Somebody in wet gloves opens this cap twenty times a day: it closes the filler neck of a drone's spray tank. Datum is the neck's top edge, measured downward. The neck has a plain nose, 48 mm across, for the first 2.5 mm, then a 52 mm thread of 3 mm pitch, full from 4.5 to 14 mm. A flange lies at 19 mm.

A rubber ring, 49 mm outside, 38 inside and 2 mm thick, seals on the top edge when squeezed to 1.6 mm. It should stay in the cap when that comes off. Air has to get in as the pump empties the tank, through a small rubber valve made for a 4 mm hole in a 2.5 mm wall. About 2 N m of hand torque, sun and farm chemicals. 400 a year.

Polypropylene stands the chemicals and moulds well, and 400 a year of a ribbed shape is worth a simple mould. Plain polypropylene turns brittle in the sun, so the cap is moulded in a UV-stabilised grade. I keep the tool simple by moulding the inside plain, with 0.6 degrees of draft, and cutting the thread afterwards. The core then pulls straight out and needn't unscrew.

The roof is 2.5 mm thick for the valve, with its 4 mm hole at the centre. Under it the room is 48.6 mm across: the 48 mm nose enters, and the 49 mm ring is held by its rim when the cap is off. The 52 mm thread begins 3.5 mm below the roof and meets the neck's over 9.5 mm, three turns.

The cap is 22 mm high in all. With the ring squeezed, its skirt ends 1.1 mm above the flange, so the flange doesn't stop it. Nor does the thread. The neck slopes out at 45 degrees from its nose to the full thread, and 2.85 mm below its edge it is already as wide as the cap's uncut wall, 48.7 mm. If that wall ended 4.5 mm below the roof, the cap would stop with the ring at 1.65 mm: 0.05 mm short of its squeeze, with nothing left for tolerances or a worn ring. So the thread starts 3.5 mm below the roof. The cap would then stop only with the ring at about 0.65 mm, which leaves 0.9 mm beyond the squeeze; the 2 mm ring still has plain wall to grip. Outside, ten upright ribs bring it to about 61 mm across and give wet gloves a hold. They taper upward with the wall, so the cap leaves the mould.

The model, in build123d:

```python
"""Filler cap, UV-stabilised polypropylene."""

import math
from build123d import *

def tan(degrees):
    return math.tan(math.radians(degrees))


UP = (Align.CENTER, Align.CENTER, Align.MIN)
DOWN = (Align.CENTER, Align.CENTER, Align.MAX)
DRAFT = 0.6
FILLER_D = 52
CAP_CORE = 48.6
CAP_RUN_OUT = 3.5  # the plain wall ends here, clear of the neck's sloping thread start
CAP_WALL = 2.5
CAP_H = 22
CAP_RIBS = 10
CAP_RIB_D = 4
CAP_VENT = 4


def drilled(d, depth):
    Cylinder(d / 2, depth, align=DOWN, mode=Mode.SUBTRACT)


def cap_blank():
    """The filler cap's outside; z = 0 is the inside of its roof."""
    with BuildPart() as cap:
        with Locations((0, 0, CAP_WALL)):
            Cone(FILLER_D / 2 + CAP_WALL + 0.4, FILLER_D / 2 + CAP_WALL, CAP_H, align=DOWN)
        fillet(cap.edges().filter_by(GeomType.CIRCLE).sort_by(Axis.Z)[-1], 1.5)
        with Locations((0, 0, CAP_WALL - CAP_H)):
            with PolarLocations(FILLER_D / 2 + CAP_WALL, CAP_RIBS):
                Cone(CAP_RIB_D / 2, CAP_RIB_D / 2 - 0.5, CAP_H - 2, align=UP)
        Cylinder(CAP_VENT / 2, CAP_WALL, align=UP, mode=Mode.SUBTRACT)
    return cap.part


def cap_room():
    deep = CAP_H - CAP_WALL
    return Cone(CAP_CORE / 2 + deep * tan(DRAFT), CAP_CORE / 2, deep, align=DOWN, mode=Mode.PRIVATE)


blank, room = cap_blank(), cap_room()
with BuildPart() as cap:
    add(blank)
    add(room, mode=Mode.SUBTRACT)
    with Locations((0, 0, -CAP_RUN_OUT)):
        drilled(FILLER_D, CAP_H)

result = cap.part
```
